Two toothed belts run side by side in one cheek of a robot's wrist. Each joins two parallel shafts at 1:1, and all four shafts take the same pulley.

- Belt: HTD 5M, 9 mm wide, 1.9 N m at the motor's own peak, up to 6,500 rpm.
- Shaft seat: 18 mm in diameter, 11.5 mm long, ground to js6, with a 3 × 3 × 8 mm key.
- The two belts' planes are 12 mm apart, and neighbouring pulleys must not touch.
- The pocket leaves a radius of at least 20 mm free round each shaft.
- There is no room for a screw or ring at the shaft's end, so the pulley has to stay put by itself, also when the wrist is 50 K warmer than at assembly.
- The belt must not wander off.
- 6,000 a year.

Width is the tightest limit. With planes 12 mm apart, the pulley may be 11.5 mm wide: 10.5 mm of teeth for the 9 mm belt and a single 1 mm rim. The two pulleys of a belt are mounted opposite ways round, so their rims guide it on both sides.

Twenty teeth give an outside diameter of 30.7 mm, and the rim is 34.7 mm. Under the keyway 2.5 mm of metal remains to the nearest tooth root.

The pulley is turned from 7075-T6, its grooves are milled and the keyway is broached. Aluminium keeps the fast-turning mass low but grows more than the steel shaft: 12 × 10⁻⁶ × 18 mm × 50 K = 0.011 mm. The bore is therefore 17.96 mm to JS7, nominally 0.04 mm tight. At the loosest tolerances about 0.014 mm of grip is left when warm. The key carries the torque.

CAD program (CadQuery, mm):

```python
"""Wrist pulley."""

import math
import cadquery as cq

PRESS = 0.04

BELT_PITCH = 5
PITCH_LINE = 0.57
GROOVE_WIDTH = 3.3
GROOVE_DEPTH = 2.1
PULLEY_TEETH = 20
PULLEY_FACE = 10.5
PULLEY_RIM = 1
PULLEY_WIDTH = PULLEY_FACE + PULLEY_RIM
KEY = 3  # DIN 6885 A, slots P9
PULLEY_SEAT_D = 18

pulley_r = round(PULLEY_TEETH * BELT_PITCH / math.tau - PITCH_LINE, 2)

# The rim starts at z = 0 and the teeth follow it
wheel = (
    cq.Workplane("XY")
    .circle(pulley_r + 2)
    .extrude(PULLEY_RIM)
    .faces(">Z")
    .workplane()
    .circle(pulley_r)
    .extrude(PULLEY_FACE)
    .faces(">Z")
    .workplane()
    .hole(PULLEY_SEAT_D - PRESS)
)

root = pulley_r - GROOVE_DEPTH + GROOVE_WIDTH / 2
pulley_grooves = (
    cq.Workplane("XY", origin=(0, 0, PULLEY_RIM))
    .polarArray(root + 2, 0, 360, PULLEY_TEETH)
    .slot2D(4 + GROOVE_WIDTH, GROOVE_WIDTH)
    .extrude(PULLEY_FACE)
)

keyway = cq.Workplane("XY").box(
    PULLEY_SEAT_D / 2 + KEY / 2 + 0.2, KEY, PULLEY_WIDTH, centered=(False, True, False)
)

result = wheel.cut(pulley_grooves).cut(keyway)
```
